Depth is read from a pulley spindle by a magnetic chip that must stay dry while the spindle side stays open to splash water. Design the housing between them. The datum is the outer face of a 50 mm wide steel fork leg, with four M3 threads on a 30 mm square round the spindle. A bearing flange of 18 mm diameter stands 0.8 mm proud of it and needs 0.2 mm of end play; its outer ring is 14 mm inside. The 8 mm spindle carries a 12 mm clip between 0.8 and 1.6 mm, and ends in a 6 mm magnet at 10.5 mm. The chip sits in the middle of a round board, 23 x 1.6 mm, whose face should lie 3.5 mm from the magnet. A plastic cap of 26 mm bore pushes on over a 1.5 mm O-ring, seats 6 mm from the datum, and is held by two opposite M2 screws at 8.8 mm. 600 a year.

A shaft seal would drag and wear, so I put a closed wall between magnet and chip. Aluminium is non-magnetic and lets the field through. The part is turned from 6061, milled to a 40 mm square flange and anodised.

On the spindle side, an 18.2 mm recess, 1.0 mm deep, centres the housing on the bearing's flange and leaves the 0.2 mm play. Behind it a 14 mm bore clears the clip and bears only on the outer ring. A 13 mm bore then runs to the wall at 11 mm, 0.5 mm beyond the magnet. The wall is 0.8 mm thick.

On the dry side, a 23.2 mm seat at 14 mm centres the board, and the 20 mm pocket below leaves 2.2 mm for the chip. The cap slides on a 25.94 mm land. Its groove root is 23.6 mm, which leaves 1.2 mm for the 1.5 mm cord, a 20% squeeze. The M2 holes lie outside the O-ring, so no water reaches the board through them.

The model, in OpenSCAD:

```openscad
// Encoder housing.

$fn = 96;

MAGNET_Z = 10.5;
BEARING_FLANGE_D = 18;
BEARING_FLANGE_T = 1.1;
BEARING_RINGS = [10.6, 14];
SPOT_DEPTH = 0.3;
FLANGE_PLAY = 0.2;
BEARING_FACE = BEARING_FLANGE_T - SPOT_DEPTH;  // from the fork's outside
ENCODER_W = 40;
ENCODER_T = 5;
ENCODER_H = 14;
ENCODER_SCREW = 15;
ENCODER_BOSS = 6;
ENCODER_BOARD_D = 23;
ENCODER_RIM = ENCODER_H + 1.2;  // centres the board on the magnet
ENCODER_WALL = 0.8;
ENCODER_SEAL_D = 26;
ENCODER_SEAL_Z = 11;
ENCODER_LOCK_Z = 8.8;
GROOVE_W = 2;
PITCH = 0.4;  // M2
eps = 0.01;

COVER_RECESS = BEARING_FACE + FLANGE_PLAY;
seat = BEARING_FLANGE_D + FLANGE_PLAY;
land = ENCODER_SEAL_D - 0.06;
root = ENCODER_SEAL_D - 2.4;
wall = MAGNET_Z + 0.5;

// A round piece from its half section, as [diameter, z].
module turned(points) {
    rotate_extrude()
        polygon([for (p = points) [p[0] / 2, p[1]]]);
}

// A blind tapped hole down from z = 0, drilled three pitches deeper than its thread.
module tapped(d, depth) {
    core = d - PITCH;
    bottom = depth + 3 * PITCH;
    turned([
        [0, 0], [d, 0], [d, -depth], [core, -depth],
        [core, -bottom], [0, -bottom - 0.3 * core]
    ]);
}

module body() {
    turned([
        // takes the flange of an F688 bearing
        [BEARING_RINGS[1], COVER_RECESS],
        [seat, COVER_RECESS],
        [seat, 0.2],
        [seat + 2 * 0.2, 0],
        // flange and boss
        [52, 0],
        [52, ENCODER_T],
        [32, ENCODER_T],
        [32, ENCODER_BOSS - 0.5],
        [32 - 2 * 0.5, ENCODER_BOSS],
        // spigot with its O-ring groove
        [land, ENCODER_BOSS],
        [land, ENCODER_SEAL_Z],
        [root, ENCODER_SEAL_Z],
        [root, ENCODER_SEAL_Z + GROOVE_W],
        [land, ENCODER_SEAL_Z + GROOVE_W],
        [land, ENCODER_RIM - 0.6],
        [land - 2 * 0.6, ENCODER_RIM],
        // seat of the board
        [ENCODER_BOARD_D + 0.2, ENCODER_RIM],
        [ENCODER_BOARD_D + 0.2, ENCODER_H],
        [20, ENCODER_H],
        [20, wall + ENCODER_WALL],
        // wall over the magnet
        [0, wall + ENCODER_WALL],
        [0, wall],
        [13, wall],
        [13, 3],
        [BEARING_RINGS[1], 3]
    ]);
}

difference() {
    intersection() {
        body();
        cube([ENCODER_W, ENCODER_W, 3 * ENCODER_RIM], center = true);
    }

    for (x = [-1, 1], y = [-1, 1])
        translate([x * ENCODER_SCREW, y * ENCODER_SCREW, -eps])
            cylinder(r = 1.7, h = ENCODER_T + 2 * eps);

    // screws that hold the cap
    for (a = [0, 180])
        rotate([0, 0, a])
            translate([ENCODER_SEAL_D / 2, 0, ENCODER_LOCK_Z])
                rotate([0, 90, 0])
                    tapped(2, 4);
}
```
